Two of these face each other across a 25.4 mm slot at the front of a gripper and carry the jaw pivots between them; 1,000 are needed a year, and one design must serve both sides. Take the joint with the cylinder block, the centre line and the slot wall as datums. Pivot pin ends, 7.86 or 7.97 mm in diameter and 9.5 long, enter the wall 12.7 mm ahead of the joint and 38.1 either side of centre, each pushing with about 1,500 N, or twice that if a jaw jams.

A sliding yoke 23 mm wide stands 3.8 mm into the wall. It comes forward to 12.9 mm from the joint and can push sideways with 610 N. The block has 5/16-18 threads 38.1 apart and 8.7 from the slot wall, 17.5 deep, each loaded with 840 N. On one side only, 3/16 in dowels stand out 6.35 mm at the same height, 57.2 apart. Oil and chips get in.

Slot wall, joint face, channel and pivot holes can all be reached from one side of a flat block, so they are milled in one set-up. The dowel holes are made from the joint face. The material is 6061-T6, hardcoated because jaws and yoke rub on it.

The yoke's channel is 23.2 mm wide, which leaves 0.1 mm a side, and 4.1 mm deep. It runs 19 mm forward and stops blind, well past the yoke's 12.9 mm.

The pivot holes are 7.94 mm in diameter and also blind: 10.5 mm deep for 9.5 mm pin ends, with 7.9 mm of metal behind. The press or slip fit comes from the pin, so both halves can be the same. Both have dowel holes too, though only one side uses them.

Sunk screw heads settle the thickness. A 13.5 mm counterbore centred 8.7 mm from the wall leaves 2 mm inside and, at 18.4 mm thick, 2.9 mm outside.

The part in build123d (millimetres):

```python
"""Jaw housing. One half; z = 0 is the wall of the jaw slot."""

from build123d import *

IN = 25.4
EDGE = 0.3  # break on outside edges
LEAD = 0.4  # lead-in at pin holes and at the channel's mouth
CLEAR_5_16, CBORE_5_16, CBORE_5_16_DEPTH = 8.7, 13.5, 8.6
DOWEL_D = 3 / 16 * IN
RUN = 0.03
DOWEL_SPAN, DOWEL_DEPTH = 2.25 * IN, 7.5  # holes in both halves, dowels in one only
FACE_GRID = (1.5 * IN, 1.6875 * IN)  # housing screws: spacing across the body, and from one half's row to the other's
HOUSING_W, HOUSING_L, HOUSING_T, SLOT = 101.4, IN, 18.4, IN
HOUSING_SCREW_Z = (FACE_GRID[1] - SLOT) / 2
PIVOT_X, PIVOT_Y, PIVOT_DEPTH = 1.5 * IN, -HOUSING_L / 2, 10.5
GUIDE_L, GUIDE_DEPTH, GUIDE_R, GUIDE_PLAY = 19, 4.1, 3.2, 0.2  # channel that takes the yoke's side load off the piston rod that moves it
PIVOT_HOLE = 5 / 16 * IN
YOKE_W = 23
GUIDE_W = YOKE_W + GUIDE_PLAY


def facing_front(y):
    return Plane((0, y, 0), x_dir=(1, 0, 0), z_dir=(0, -1, 0))


def facing_rear(y):
    return Plane((0, y, 0), x_dir=(1, 0, 0), z_dir=(0, 1, 0))


def pin_hole(d, depth):
    """A fitting hole with its lead-in, at the current locations."""
    CounterSinkHole(d / 2, d / 2 + LEAD, depth, 90)


def guide_outline():
    """The channel for the yoke: blind toward the jaws, with a lead-in at the joint face."""
    side = [(GUIDE_W / 2, -GUIDE_L), (GUIDE_W / 2, -LEAD), (GUIDE_W / 2 + LEAD, 0)]
    with BuildSketch() as guide:
        Polygon(*side, *[(-x, y) for x, y in reversed(side)], align=None)
        fillet(guide.vertices().group_by(Axis.Y)[0], GUIDE_R)
    return guide.sketch


guide = guide_outline()
with BuildPart() as half:
    Box(HOUSING_W, HOUSING_L, HOUSING_T, align=(Align.CENTER, Align.MAX, Align.MIN))
    chamfer(half.edges(), EDGE)
    extrude(guide, amount=GUIDE_DEPTH, mode=Mode.SUBTRACT)
    with BuildSketch():  # the channel's chamfer
        RectangleRounded(GUIDE_W + 2 * EDGE, 2 * (GUIDE_L + EDGE), GUIDE_R + EDGE)
    extrude(amount=2 * EDGE, taper=45, mode=Mode.SUBTRACT)
    with Locations(Plane((0, PIVOT_Y, 0), x_dir=(1, 0, 0), z_dir=(0, 0, -1))), GridLocations(2 * PIVOT_X, 0, 2, 1):
        pin_hole(PIVOT_HOLE, PIVOT_DEPTH)
    with Locations((0, 0, HOUSING_SCREW_Z)):
        with Locations(facing_front(-HOUSING_L)), GridLocations(FACE_GRID[0], 0, 2, 1):
            CounterBoreHole(CLEAR_5_16 / 2, CBORE_5_16 / 2, CBORE_5_16_DEPTH, HOUSING_L)
        with Locations(facing_rear(0)), GridLocations(DOWEL_SPAN, 0, 2, 1):
            pin_hole(DOWEL_D + RUN, DOWEL_DEPTH)

result = half.part
```
